This part holds the root of a removable rotor arm in an aircraft's welded aluminium frame. Datum is the centre of its mouth, with depth measured inward along the arm.

The arm ends in a hard steel spigot, ground to 49.76 mm, which can bear from the mouth to 103 mm deep. A 6 mm ring with a 52 mm bore is welded round the mouth; its screws hold the arm in and stop it turning. Three frame tubes meet the part's sides, centred 53 mm deep: one of 50 mm above, one of 50 mm below and one of 30 mm in front. Their hollows mustn't be sealed, since the whole frame is heat-treated after welding.

The arm brings 2.6 kN m of bending at proof load. It must go in and out by hand and sit without noticeable rock. We build four a year.

A long, close bore takes the bending, so the screws needn't. Over 100 mm the peak pressure is 6 × 2.6 kN m / (49.8 × 100²) = 31 MPa, which aluminium bears easily. Half the length would make it 125.

The body is a piece of 65 mm square bar in 6061, which welds to the frame and hardens with it to T6. Its flats give each tube a flat seat, with 7.5 mm beside a 50 mm tube for the weld. At the thinnest, 7.6 mm of wall remain round the bore.

Four pieces a year are simply sawn, faced and drilled. The bore, 49.8 H7, comes last, in the hardened frame, since welding and quenching would pull it out of round and out of line. It leaves at least 0.04 mm of play. A 1 mm chamfer leads the spigot in. Two crossed 5 mm holes at mid-length vent the tubes.

The model, in CadQuery:

```python
"""Socket."""

import cadquery as cq

ARM_D = 50
SOCKET = 65
SOCKET_L = 100
SOCKET_LEAD_IN = 1
SOCKET_BORE = ARM_D - 0.2
VENT_D = 5

socket = (
    cq.Workplane("XY")
    .rect(SOCKET, SOCKET)
    .extrude(-SOCKET_L)
    .faces(">Z")
    .workplane(centerOption="CenterOfBoundBox")
    .cskHole(SOCKET_BORE, SOCKET_BORE + 2 * SOCKET_LEAD_IN, 90)
)
for side in (">X", ">Y"):  # vent the tubes that are welded to its sides
    socket = socket.faces(side).workplane(centerOption="CenterOfBoundBox").hole(VENT_D)

result = socket
```
